This is the right wall of a cabinet, 615 mm high and 250 mm deep, that contains acid leaks. Positions are depth from the cabinet's front face, then height from the lower edge. Front, back and roof panels, all 10 mm polypropylene, close its edges; a 10 mm floor, falling 1.5° toward it, ends with its middle at height 52.4. A 3 kg control box hangs outside on four M6 screws at depths 40 and 90, heights 334 and 556. Seven M12 × 1.5 glands with 8 mm threads pass at 119/340, 364, 388 and 70/470, 494, 518, 542, a G1/8 switch at 55/415, and a 14 mm handle hub at 170/22. Inside sit two level brackets, 26 × 6 mm, at 112/122 and 60/134, and four 30 × 10 mm clips: level at 70/240, 70/385 and 130/560, upright at 190/364. We need 40 a year.

Acid vapour and welded neighbours point to polypropylene, routed from 10 mm sheet. Floor, roof, brackets and clips get seats 3 mm deep, which place them without a jig and leave 7 mm of wall. The panel is 236 mm wide, so that it enters front and back by 3 mm each.

The floor arrives tilted, but over 3 mm of depth a 1.5° slope rises only 0.08 mm. A straight groove 10.4 mm high takes that, and it can run right across in two passes of the 6 mm cutter that also fits the brackets' seats.

Glands and switch screw straight into the wall. An M12 × 1.5 thread gets over five turns in its 8 mm, so no nuts are needed on the wet side. The control box's screws pass 6.6 mm holes instead, as they carry its weight. The handle's hub gets a 22 mm hole, 4 mm clear all round. The wall runs on below the floor and hides the drains.

CAD program (CadQuery, mm):

```python
"""Right side. x is depth from the cabinet's front face, y is height from the lower edge, and z = 0 is the inner face.

Where a comment says y and z, it means the cabinet's depth and height, which are x and y here.
"""

import math
import cadquery as cq

CLEARANCE = {3: 3.4, 4: 4.5, 5: 5.5, 6: 6.6}  # ISO 273 holes, by the screw's thread
WIDTH = 750
HEIGHT = 615
DEPTH = 250
WALL = 10
INNER_W, INNER_D = WIDTH - 2 * WALL, DEPTH - 2 * WALL
FLOOR_Z, FLOOR_FALL = 62, 1.5  # middle of the floor, and its fall to the right in degrees
DADO, DADO_PLAY, DADO_R = 3, 0.2, 3.5  # routed seats that locate panels, guides and brackets for welding
FLOOR_L, FLOOR_W = INNER_W + 2 * DADO, INNER_D + 2 * DADO  # the roof's too
WELL_X = 340
WELL_Y = 86
WELL_L = 80
WELL_END = 22
SUMP_DROP = 26.5
SUMP_INLET_L = 22
SUMP_HANDLE_HOLE = 22
G_EIGHTH = 9.73
BOX_H = 282
BOX_Z = 445
BOX_BACK = 150
BOX_BOTTOM = BOX_Z - BOX_H / 2
BOX_BOLTS = [(y, z) for z in (556, 334) for y in (40, 90)]  # through the cabinet's wall
PLATE_T = 4
PLATE_BOSS_L = 11
PLATE_Y = BOX_BACK - WALL - PLATE_BOSS_L - PLATE_T
BLOCK_Z = BOX_BOTTOM + WALL
OUTLET_H = 6
PILOT_STATIONS = [26, 50, 74]
AIR_GLANDS = [(PLATE_Y - OUTLET_H, BLOCK_Z + s) for s in PILOT_STATIONS]  # y and z in the cabinet's wall
CABLE_GLANDS = [(70, z) for z in (470, 494, 518, 542)]
CABLE_GLAND_THREAD = 12
DRAUGHT_TAP = (55, 415)
BRACKET_W = 26
BRACKET_T = 6
FLOAT_PITCH = 52  # a float lifts out between the two brackets
FLOATS = [(WELL_Y + FLOAT_PITCH / 2, 119), (WELL_Y - FLOAT_PITCH / 2, 131)]  # y and z under the brackets: warning at 40 ml, shutdown at 60 ml
LINE_GUIDE_W = 30
WALL_GUIDES = [(70, 240), (70, 385), (130, 560)]
AIR_GUIDE = (190, AIR_GLANDS[1][1])


def guide_seat(turn):
    return (
        cq.Sketch()
        .rect(LINE_GUIDE_W + 2 * DADO_R, WALL + DADO_PLAY, turn)
        .vertices()
        .fillet(DADO_R)
    )


FLOOR = cq.Location((0, DEPTH / 2, FLOOR_Z), (0, 1, 0), FLOOR_FALL)
SUMP_WELL = FLOOR * cq.Location((WELL_X, WELL_Y - DEPTH / 2, -WALL / 2))
SUMP_VALVE = (SUMP_WELL * cq.Location((0, WELL_L / 2 + WELL_END + SUMP_INLET_L, -SUMP_DROP))).toTuple()[0]

# The floor rests on the lower flank of its seat
FLOOR_SEAT_Y = FLOOR_Z + DADO_PLAY - FLOOR_L / 2 * math.tan(math.radians(FLOOR_FALL))

side = (
    cq.Workplane("XY")
    .box(FLOOR_W, HEIGHT, WALL, centered=False)
    .translate((WALL - DADO, 0, 0))
)

# Seats of floor, roof, line guides and sensor brackets
side = (
    side
    .moveTo(DEPTH / 2, FLOOR_SEAT_Y)
    .rect(DEPTH, WALL + 2 * DADO_PLAY)
    .cutBlind(DADO)
    .moveTo(DEPTH / 2, HEIGHT - (WALL - DADO_PLAY) / 2)
    .rect(DEPTH, WALL + DADO_PLAY)
    .cutBlind(DADO)
    .pushPoints(WALL_GUIDES)
    .placeSketch(guide_seat(0))
    .cutBlind(DADO)
    .pushPoints([AIR_GUIDE])
    .placeSketch(guide_seat(90))
    .cutBlind(DADO)
    .pushPoints([(y, z + BRACKET_T / 2) for y, z in FLOATS])
    .slot2D(BRACKET_W + BRACKET_T + DADO_PLAY, BRACKET_T + DADO_PLAY)
    .cutBlind(DADO)
)

# Holes through the wall
side = (
    side
    .pushPoints(BOX_BOLTS)
    .circle(CLEARANCE[6] / 2)
    .cutBlind(WALL)
    .pushPoints(AIR_GLANDS + CABLE_GLANDS)
    .circle(CABLE_GLAND_THREAD / 2)
    .cutBlind(WALL)
    .pushPoints([DRAUGHT_TAP])
    .circle(G_EIGHTH / 2)
    .cutBlind(WALL)
    .pushPoints([(SUMP_VALVE[1], SUMP_VALVE[2])])
    .circle(SUMP_HANDLE_HOLE / 2)
    .cutBlind(WALL)
)

result = side
```
